In a robot's elbow a cast arm is screwed to the output of a greased gear. A cap must line the two up and close the gear. Distances run from the arm's outer face, inward negative.

- Arm: 30 mm bore, 9.5 mm deep, with six through holes for M2.5 on a 35 circle.
- Gear output: its face lies at -9.5 mm and has a 30 mm centring bore 2 mm deep. It is 41 mm across, with M2.5 threads 5.5 mm deep.
- The same six screws hold arm and cap.
- A plastic cover leaves 6 mm above the arm's face for cap and screw heads together.
- Peak torque through the joint is 9.9 N m, carried by the clamped faces.
- The cap moves with the arm, so low mass is welcome.
- One per robot, 200 a year.

One cylinder that fits both 30 mm bores lines up arm and gear without dowels. I turn it from 6061-T6 bar at 29.95 mm, and its nose reaches 11 mm in, so that 1.5 mm enters the gear's 2 mm recess and cannot bottom there.

A flange 42 mm across and 1.5 mm thick lies under the screw heads. With 2.5 mm heads the stack is 4 mm high, inside the 6 mm under the cover. An M2.5 x 16 screw passes 1.5 + 9.5 = 11 mm and has 5 mm left for the gear's threads.

The middle is hollowed to 24 mm. That leaves a 3 mm wall and a closed 2 mm floor, which keeps the grease in, and saves about 13 g. Round the nose, grease can still creep through the 0.05 mm of play, so the gear's output face and the underside of the flange each get a thin film of liquid gasket at assembly. The torque passes through the clamped faces, so the cap needs no more section.

The model, in CadQuery:

```python
"""Elbow gear cap."""

import cadquery as cq

CLEAR = {1.6: 1.8, 2: 2.4, 2.5: 2.9, 3: 3.4, 4: 4.5, 5: 5.5, 6: 6.6}
SLIP = 0.05
LEAD_IN = 0.4

# GEAR_11
out_d, out_pcd, out_m, out_screws, pilot = 41, 35, 2.5, 6, 30

DRUM_RIGHT = 40
OUTPUT_GAP = 0.5
ELBOW_RIGHT = 36
CHEEK_GAP, CHEEK_THICK, CHEEK_PAD = 1.2, 4, 0.8
RIGHT_CHEEK = DRUM_RIGHT + CHEEK_GAP
RIGHT_SEAM = RIGHT_CHEEK + CHEEK_THICK
RIGHT_PAD = RIGHT_SEAM + CHEEK_PAD
GEAR_CAP_FLANGE, GEAR_CAP_WALL, GEAR_CAP_FLOOR = 1.5, 3, 2

# From a gear's output face out to the arm's outer face.
output_reach = RIGHT_PAD - ELBOW_RIGHT - OUTPUT_GAP

# It centres the arm on a gear's output and shuts the grease in. z = 0 is the arm's outer face, and the gear lies toward -z.
nose = -output_reach - 1.5

spigot = (
    cq.Workplane("XY", origin=(0, 0, nose))
    .circle((pilot - SLIP) / 2)
    .extrude(-nose)
    .faces("<Z").edges().chamfer(LEAD_IN)
)

flange = (
    cq.Workplane("XY")
    .circle((out_d + 1) / 2)
    .extrude(GEAR_CAP_FLANGE)
    .faces("<Z").edges().chamfer(0.2)
    .faces(">Z").edges().chamfer(0.3)
)

pocket = (
    cq.Workplane("XY", origin=(0, 0, nose + GEAR_CAP_FLOOR))
    .circle(pilot / 2 - GEAR_CAP_WALL)
    .extrude(GEAR_CAP_FLANGE - nose - GEAR_CAP_FLOOR)
)

piece = (
    spigot.union(flange)
    .cut(pocket)
    .faces(">Z").edges(cq.selectors.RadiusNthSelector(0)).chamfer(LEAD_IN)
)

result = (
    piece.faces(">Z")
    .workplane(origin=(0, 0, GEAR_CAP_FLANGE))
    .polarArray(out_pcd / 2, 0, 360, out_screws)
    .hole(CLEAR[out_m])
)
```
